- Upper half of a blind-mating connector between stacked battery modules. Origin: the centre of its seat on a steel frame; sizes in mm.
- Two shoulder screws at y = ±57, shoulders 5.5 in diameter and 3.1 long. The housing must float 0.7 any way, as tiers meet up to 0.5 off.
- Metal rods, 12 in diameter, end at height 29.8 at y = −37.5, 12.5 and 37.5. A D-shaped data socket, about 12.5 in diameter, with its flat toward +x and 5.3 from its axis at the top, tops out at 30 at y = −12.5.
- Pins of 8 in diameter enter from above.
- The lid lies between 6.8 and 8, with 20 mm holes. Above it, cups of 18 bore come down, with roofs at 35.
- The frame supports x = −19 to 16, round a 20 × 95 window.
- Live at 57.6 V: a 12 mm finger must touch nothing.
- Parting tiers pulls the rods up with an estimated 60 N.
- Dry rooms; 4,500 a year.

Four insulating towers on one flange keep the contacts at their spacing while the whole set shifts to meet the pins. I mould it in glass-filled PBT, V0 because it surrounds live rods.

- **Float:** 6.9 mm holes on 5.5 mm shoulders give 0.7 mm any way. The flange is 2.7 mm thick under 3.1 mm shoulders, so the screws do not clamp it.
- **Towers:** 17.2 mm in diameter and 32 mm high, 3 mm short of the cups' roofs. They narrow toward the top and end in a bevel that finds the cups.
- **Bores:** 12.4 mm round the rods. The data tower's bore has a flat, so its socket goes in only one way round.
- **Lip:** at the top each bore closes to 8.8 mm. A pin passes, a finger does not, and the lip holds the rods down as tiers part.
- **Flange:** 30 × 128 mm, which spans the frame's window and stays on its support when shifted.
- **Roots:** R1.2 above the flange, and R3 at the mouths below.

The part in CadQuery (millimetres):

```python
"""Socket housing. Four towers that keep fingers from the sockets, and the rods in their places."""

import cadquery as cq

TIER_H = 186
BUS_Y, BUS_PITCH, BUS_SCREWS = 20, 25, 114
MINUS_Y, DATA_Y, EARTH_Y, PLUS_Y = [BUS_Y + k * BUS_PITCH for k in (-1.5, -0.5, 0.5, 1.5)]
HOUSING = (30, 128)
SHOULDER_D = 5.5
SOCKET_FLANGE_T = 2.7
SOCKET_FLOAT = 0.7
TOWER_TOP, TOWER_D, TOWER_LIP = 24, 17.2, 2  # above the lid
TOWER_ROOT_R, TOWER_MOUTH_R = 1.2, 3  # where a tower meets its flange, above and below
ROD_D = 12
PIN_D = 8
SOCKET_FLAT = 5.3
FLAT_PLAY = 0.05
FLAT_SLOPE = 0.01
FRAME_TOP = 178


def turned(*profile):
    """A round piece from its half section (radius, z)."""
    return cq.Workplane("XZ").polyline(profile).close().revolve(360, (0, 0, 0), (0, 1, 0))


def housing_flange(t, hole):
    return (
        cq.Workplane("XY")
        .rect(*HOUSING)
        .extrude(t)
        .edges("|Z")
        .fillet(6)
        .faces(">Z")
        .workplane(origin=(0, 0, t))
        .rarray(1, BUS_SCREWS, 1, 2)
        .hole(hole)
    )


def socket_flat(length):
    """What lies beyond the data socket's flat, from its face (z = 0) down."""
    return (
        cq.Workplane("XZ")
        .polyline([(SOCKET_FLAT, 0), (SOCKET_FLAT + FLAT_SLOPE * length, -length), (TOWER_D, -length), (TOWER_D, 0)])
        .close()
        .extrude(TOWER_D, both=True)
    )


top, r, bore, hole = TIER_H + TOWER_TOP - FRAME_TOP, TOWER_D / 2, ROD_D / 2 + 0.2, PIN_D / 2 + 0.4
tower = turned((0, 0), (r, 0), (r - 0.3, top - 1), (r - 1.3, top), (0, top))
room = turned((0, 0), (bore + 0.3, 0), (bore, top - TOWER_LIP), (hole, top - TOWER_LIP), (hole, top - 1), (hole + 1, top), (0, top))
data_room = room.cut(socket_flat(top - TOWER_LIP).translate((FLAT_PLAY, 0, top - TOWER_LIP)))

housing = housing_flange(SOCKET_FLANGE_T, SHOULDER_D + 2 * SOCKET_FLOAT)
for y in (MINUS_Y, DATA_Y, EARTH_Y, PLUS_Y):
    housing = housing.union(tower.translate((0, y - BUS_Y, 0)))
for y in (MINUS_Y, EARTH_Y, PLUS_Y):
    housing = housing.cut(room.translate((0, y - BUS_Y, 0)))
housing = housing.cut(data_room.translate((0, DATA_Y - BUS_Y, 0)))

# The edges where the towers meet the flange, clear of its outline and screw holes
for z, radius in ((SOCKET_FLANGE_T, TOWER_ROOT_R), (0, TOWER_MOUTH_R)):
    housing = housing.edges(
        cq.selectors.BoxSelector((-r, -2 * BUS_PITCH, z - 0.01), (r, 2 * BUS_PITCH, z + 0.01))
    ).fillet(radius)

result = housing
```
